- A bumper, one on each side of a soccer robot's chest. When the robot falls on its face, the pair takes the blow.
- Load: 165 N on each, straight back.
- Datum: front face of the chest panel, and the top of the chest's floor sheet.
- Panel: 6 mm thick, 35 mm high, with a solid strip 11.5 mm wide behind each bumper. M2.5 clearance holes at heights 12 and 23 mm; screws from behind enter 6 mm. In the finished robot a shoulder servo, 5.75 mm behind the panel, covers their heads.
- The edges of the floor and roof sheets, each 1.5 mm thick, lie flush with the panel below and above it, and should be covered.
- To be kept off the floor: camera screws 4.6 mm ahead of the panel, belly guard 3 mm ahead. When the head turns, a corner of the camera's bracket comes 10.5 mm ahead.
- Carpet or turf, many falls. 12 a year.

This part is meant to be hit, scraped and replaced. Acetal slides on carpet, springs back and is easily milled from 10 mm plate, which also fits the 11.5 mm strip behind it.

It stands 22 mm ahead of the panel, so the camera's screws stay 17 mm and the belly guard 19 mm behind its front. With the head turned, the corner of the camera's bracket still stays 11.5 mm behind it. The blow goes straight back into the panel, and the screws only hold the cheek in place. On the flat front, 20 x 10 mm, 165 N is 0.8 MPa.

The cheek is 40 mm high, from 1.5 mm below the panel to 3.5 mm above it, and so covers the edges of both sheets. The upper front corner has a 16 mm radius, the lower one 4 mm.

Two M2.5 threads, 7 mm deep, are tapped into its back in a jig. No screw shows at the front, where it would meet the floor. The price is that a worn cheek can't be unscrewed in place, as no key fits between servo and screw. The chest is first lifted off the belly; then the panel is unscrewed from the floor and roof sheets and drawn out forward with both cheeks. The piece is symmetrical through its thickness, so one shape serves left and right.

CAD program (CadQuery, mm):

```python
"""Chest cheek. The bumper that takes a fall on the face; x runs forward, y up."""

from math import radians, tan
import cadquery as cq

THIN = 1.5
SLAB = 10
PITCH = {2: 0.4, 2.5: 0.45, 3: 0.5}
CHEEK_SCREWS = (12, 23)
CHEEK_OUT, CHEEK_H, CHEEK_R = 22, 40, 16


def drilled_depth(d, depth):
    return depth + 3 * PITCH[d]


def tapped(d, depth):
    """A blind thread from x = 0 forward, with its deeper core hole and the drill's point."""
    core, end = (d - PITCH[d]) / 2, drilled_depth(d, depth)
    return (
        cq.Workplane("XY")
        .polyline([(0, 0), (0, d / 2), (depth, d / 2), (depth, core), (end, core), (end + core * tan(radians(31)), 0)])
        .close()
        .revolve(360, (0, 0, 0), (1, 0, 0))
    )


cheek = (
    cq.Workplane("XY", origin=(0, -THIN, 0))
    .box(CHEEK_OUT, CHEEK_H, SLAB, centered=False)
    .edges(">X and <Y")
    .fillet(4)
    .edges(">X and >Y")
    .fillet(CHEEK_R)
)
for y in CHEEK_SCREWS:
    cheek = cheek.cut(tapped(2.5, 7).translate((0, y, SLAB / 2)))

result = cheek
```
